A turned beech handle ends in a thin neck, through which a steel tube passes. The ferrule binds that neck.

- The neck is 19.09 mm across and 6.5 mm long, with a shoulder 21 mm across behind it.
- The neck's bore is 16.3 mm, so the wood is only 1.4 mm thick. The 16 mm tube goes in after the ferrule is on.
- It must keep the neck from splitting, and must not slip off when the wood dries and shrinks.
- It is seen and touched, and meets sweat and damp. The side facing up in use, where the selector is, should look clean.
- 10,000 a year are needed.

A plain ring does the binding: S235 tube, 20 mm outside and 19 mm inside, cut 6.5 mm long to cover the neck, then chromed. It presses on with 0.09 mm of interference. A 0.25 mm chamfer in the bore, at the end that goes on first, keeps the edge from shaving the wood.

A press fit on beech loosens as the wood dries, so two dimples are punched 0.25 mm into the neck. They are made only when the tube is inside, because 1.4 mm of wood needs backing. They sit 140 degrees either way from the top, where they are out of sight in use. The 0.5 mm wall is thin enough to punch, and leaves the ring 0.5 mm below the handle's shoulder all round.

CAD program (CadQuery, mm):

```python
"""Ferrule."""

import cadquery as cq

FERRULE_D = 20
FERRULE_BORE = 19
FERRULE_L = 6.5
DIMPLE_R, PUNCH_R, DIMPLE_DEEP, DIMPLE_ANGLE = 0.6, 0.4, 0.25, 140
CHAMFER = 0.25

staked = True

wall = (FERRULE_D - FERRULE_BORE) / 2
ferrule = (
    cq.Workplane("XZ")
    .polyline([
        (0, FERRULE_BORE / 2),
        (0, FERRULE_D / 2),
        (FERRULE_L, FERRULE_D / 2),
        (FERRULE_L, FERRULE_BORE / 2 + CHAMFER),
        (FERRULE_L - CHAMFER, FERRULE_BORE / 2),
    ])
    .close()
    .revolve(360, (0, 0, 0), (1, 0, 0))
)

# Two dimples are punched into the wood from below, once the tube is inside to back it
if staked:
    z = FERRULE_BORE / 2 - DIMPLE_DEEP
    dimple = cq.Workplane(obj=cq.Solid.makeCone(DIMPLE_R, DIMPLE_R + wall, wall, cq.Vector(FERRULE_L / 2, 0, z)))
    punch = cq.Workplane(obj=cq.Solid.makeCone(PUNCH_R, PUNCH_R + wall, wall, cq.Vector(FERRULE_L / 2, 0, z + wall)))
    for side in (1, -1):
        ferrule = ferrule.union(dimple.rotate((0, 0, 0), (1, 0, 0), side * DIMPLE_ANGLE))
        ferrule = ferrule.cut(punch.rotate((0, 0, 0), (1, 0, 0), side * DIMPLE_ANGLE))

result = ferrule
```
